Fingers must be able to clamp the sliding bar of a depth gauge, and free it again, with this part. Distances are from the outside of the gauge's body.

- It works in an M3 × 0.5 thread through a 3.2 mm wall.
- It presses on the back of a bronze leaf 2.6 mm high, which lies 4.0 mm in when clamped. The leaf must not be cut or scored.
- At a finger torque of 0.1 N·m it must press with at least 80 N; it must come free within one turn.
- Small adjusting screws in the same face, 15 mm forward and 22 mm to the rear of its axis, must stay within reach of a key.
- The gauge lies in a tray 12 mm deep, with this axis near mid-height.
- It must stand 20 N sideways at its outer end, oily fingers, and coolant that is wiped off.
- 3,000 a year.

At 0.1 N·m an M3 thread gives about 0.1 / (0.2 × 0.003) = 167 N, twice what is asked. Half a turn back draws the point off by 0.25 mm.

The screw is turned from 42CrMo4 bar, bought already toughened, so it needs no heat treatment; it is then blackened. The head is 10 mm across, which fits the tray and leaves both adjusting screws open. At that size the torque takes a pair of 10 N finger forces. A straight knurl of 40 grooves, 0.2 mm deep, gives grip with oil on the fingers, and the parting blade forms the domed end.

The stem is 6 mm long. Clamped on a leaf 4.0 mm in, it keeps the head 2 mm off the body, so the head can't bottom first. The point is flat and 2 mm across, below the thread's root, and loads the bronze with only about 53 MPa. A 2.3 mm neck under the head gives the thread a clean end.

CAD program (FreeCAD, mm):

```python
"""Lock screw. Origin: middle of the head's underside."""

import FreeCAD as App
import Part
from FreeCAD import Vector

LOCK = dict(d=3, pitch=0.5, length=6, neck_d=2.3, neck_l=1.8, point_d=2)
HEAD_D, HEAD_H, CROWN_H, HEAD_BREAK = 10, 5, 1.3, 0.3
KNURL_TEETH, KNURL_DEPTH = 40, 0.2  # straight knurl on the rim, 0.8 pitch


def half_section(stem):
    """A stem below z = 0, from its flat end up to the shoulder."""
    d, _, length, neck_d, neck_l, point_d = stem.values()
    return [(0, -length), (point_d / 2, -length), (d / 2, (d - point_d) / 2 - length),
            (d / 2, -neck_l - (d - neck_d) / 2), (neck_d / 2, -neck_l), (neck_d / 2, 0)]


rim, r = HEAD_H - CROWN_H, HEAD_D / 2
crown_r = (r**2 + CROWN_H**2) / (2 * CROWN_H)
crown_mid = Vector(r / 2, 0, HEAD_H - crown_r + (crown_r**2 - (r / 2) ** 2) ** 0.5)

points = [
    Vector(x, 0, z)
    for x, z in [(0, HEAD_H), *half_section(LOCK), (r - HEAD_BREAK, 0), (r, HEAD_BREAK), (r, rim)]
]
crown = Part.Arc(points[-1], crown_mid, points[0]).toShape()
profile = Part.Wire(Part.makePolygon(points).Edges + [crown])
screw = Part.Face(profile).revolve(Vector(0, 0, 0), Vector(0, 0, 1), 360)

groove = Part.Face(Part.makePolygon([
    Vector(r + KNURL_DEPTH, 0, 0),
    Vector(r, KNURL_DEPTH, 0),
    Vector(r - KNURL_DEPTH, 0, 0),
    Vector(r, -KNURL_DEPTH, 0),
    Vector(r + KNURL_DEPTH, 0, 0),
])).extrude(Vector(0, 0, HEAD_H))
knurl = [
    groove.rotated(Vector(0, 0, 0), Vector(0, 0, 1), i * 360 / KNURL_TEETH)
    for i in range(KNURL_TEETH)
]

result = screw.cut(knurl)
Part.show(result)
```
